The outer end of a dredging auger runs on a fixed stub, one at each end of the head; 120 a year. It stands in sand and water behind a seal.

Datum is the inner face of an 8 mm steel plate that holds the stub; its hole is cut to suit. From there inward:

- 0 to 11 mm: a hardened seal sleeve, 25.1 mm bore, set in retaining compound.
- 14 to 29 mm: a self-aligning bearing, 25 mm bore. The auger turns with its outer ring.
- 29 to 42 mm: free room.

The head's welded length varies, so the stub must be able to shift along the bearing by up to 3 mm. The worst load is a stone jammed at the last flight: 5 kN across the stub at the bearing. The outer face of the plate must stay flat.

A stub that has to slide in a bearing must not rust there, so it is turned from stainless bar.

The long step is 24.98 mm in diameter and 29 mm long. It enters the bearing with 0.02 mm of play, which the standing inner ring allows, and one diameter serves both bearing and sleeve. It ends flush with the bearing, and can move 3 mm further into the free room.

The end in the plate steps down to 20 mm, so that a shoulder sets the stub square and takes the push. This step is 7 mm long in an 8 mm plate. The last millimetre leaves room for the weld, which can be dressed flat.

The 20 mm neck is the weakest section of the stub itself. With 5 kN at 21.5 mm it sees 108 N m on 785 mm³, or 137 MPa, against some 210 for this steel.

The weld sets the chamfer on the neck's end, which is 4 mm at 45°. With a plain 0.5 mm chamfer and the last millimetre, the weld would be 1.5 mm deep at most: a 20 mm ring with 471 mm³, which 108 N m loads with 229 MPa in shear, against some 120. With 4 mm it is 5 mm deep, has 1571 mm³ and sees 69 MPa, and it can still be dressed flat.

The part in CadQuery (millimetres):

```python
"""Journal."""

import cadquery as cq

YOKE_GAP = 34
HEAD_W, END_T = 900, 6
HOOD_X = HEAD_W / 2 - END_T
AUGER_FLOAT = 3
CARRIER_T = 8

B6205 = (25, 52, 15)
IDLER_LAND = 8
SEAL_SLEEVE_L = YOKE_GAP - IDLER_LAND - B6205[2]
CARRIER_X = HOOD_X - CARRIER_T
JOURNAL_SEAT = CARRIER_X - SEAL_SLEEVE_L - AUGER_FLOAT - B6205[2]


def make_journal():
    """Drawn from its inner end, with z outward; the brief's datum, the plate's inner face, is at z = 29.
    It floats in its bearing. With both stubs pushed in, the auger and its two plates are 6 mm shorter.
    The wide chamfer on the neck's end takes the weld"""
    r, weld, edge = 10, 4, 0.5
    return (
        cq.Workplane("XY")
        .circle((B6205[0] - 0.02) / 2)
        .extrude(CARRIER_X - JOURNAL_SEAT)
        .edges("%CIRCLE")
        .chamfer(edge)
        .faces(">Z")
        .workplane()
        .circle(r)
        .extrude(CARRIER_T - 1)
        .faces(">Z")
        .edges()
        .chamfer(weld)
    )


result = make_journal()
```
